A server slide needs a spacer for the 2.5 mm balls of one upper row, which run between a middle channel and an inner one that is drawn out 392 mm; the spacer rolls along by half of that. Measured from the middle channel's front end, two posts limit it, with facing sides at 152.5 and 617.5 mm; they are 4 mm across and 1 mm high, their centres 2.8 mm inboard of the ball line, on a floor 2.95 mm behind the ball centres that is flat from 0.8 to 5.2 mm inboard and bends up toward the raceway outboard of that. Beside the strip, the channels come within 0.68 mm of the ball line inboard and 0.70 mm outboard, and the inner one's lip reaches 1.75 mm behind the ball centres. When drawn out, the inner channel's rear end stops at 256 mm and lifts the balls there with about 100 N; the raceways are greased, the slide works indoors, and 200,000 spacers are needed a year.

The room between the posts is 465 mm. Less 196 mm of rolling and 2.5 mm of play at each end, that leaves a strip 264 mm long. The play lets it creep a little before a post resets it.

The inner channel's end passes along the row, so any ball there may become the last one loaded. The 33 pockets therefore run unbroken at 8 mm pitch.

The balls carry the load and the strip only spaces them, so greased acetal is enough. It is injection moulded, with a 0.95 mm leg between the raceways. Each pocket is a 2.56 mm sphere with a 2.44 mm bore through the leg: the balls snap in and stay, held by 0.06 mm. The moulding springs off its cores, which stretch the rims by 4.9%; acetal stands about 5%. A plain 2.6 mm sphere in a 1.1 mm leg would open to 2.36 mm at the leg's faces: its cores would stretch the rims by 10%, and the lower outboard rim would thin to 0.02 mm. The bore would even break through that leg's lower outboard edge, which would lie only 1.20 mm below the ball centres. So the outboard face stands 0.40 mm from the ball line, 0.15 mm nearer than the inboard one: the slanted underside meets it 1.41 mm below the ball centres, which leaves a rim of 0.19 mm. A foot 0.8 mm thick reaches 4.5 mm inboard, 0.2 mm above the floor, where it meets the posts.

The part in FreeCAD (millimetres):

```python
"""Inner cage upper: the spacer, drawn about the ball line at its mid-length.

x runs outboard, y along the row, z from the floor toward the inner channel.
BALL_Z and MIDDLE_Z are heights above the back of the whole slide.
"""

import FreeCAD as App
import Part
from FreeCAD import Vector

MIDDLE_T = 1.2
BALL_Z = 5.75
MIDDLE_Z = 1.6
MIDDLE_TOP = MIDDLE_Z + MIDDLE_T
PLAY = 0.2
CAGE_IN, CAGE_OUT, CAGE_EDGE = 0.55, 0.4, 1.41  # the leg's faces from the ball line, and its outboard edge below the ball centres
CAGE_TOP, CAGE_FOOT, CAGE_KNEE = 2.15, (4.5, 0.8), 0.75
POCKET_D, BORE_D = 2.56, 2.44  # the bore lets the moulding spring off its cores, and still holds the balls
UPPER_CAGE_L = 264
INNER_PITCH = 8
BALL_END = 4
UPPER_POCKETS = [y - UPPER_CAGE_L / 2 for y in range(BALL_END, UPPER_CAGE_L, INNER_PITCH)]
length = UPPER_CAGE_L
floor = MIDDLE_TOP
pockets = UPPER_POCKETS

foot_w, foot_t = CAGE_FOOT
low = floor + PLAY - BALL_Z
step = low + foot_t

profile = [
    (CAGE_OUT, CAGE_TOP), (-CAGE_IN, CAGE_TOP), (-CAGE_IN, step + CAGE_KNEE), (-CAGE_IN - CAGE_KNEE, step), (-foot_w, step),
    (-foot_w, low), (-CAGE_IN, low), (CAGE_OUT, -CAGE_EDGE),
]
outline = Part.makePolygon([Vector(x, -length / 2, z) for x, z in profile + profile[:1]])
cage = Part.Face(outline).extrude(Vector(0, length, 0))

balls = [Part.makeSphere(POCKET_D / 2, Vector(0, y, 0), Vector(1, 0, 0)) for y in pockets]

bores = [
    Part.makeCylinder(BORE_D / 2, 2 * (CAGE_IN + CAGE_KNEE), Vector(-CAGE_IN - CAGE_KNEE, y, 0), Vector(1, 0, 0))
    for y in pockets
]

result = cage.cut(balls).cut(bores)
Part.show(result)
```
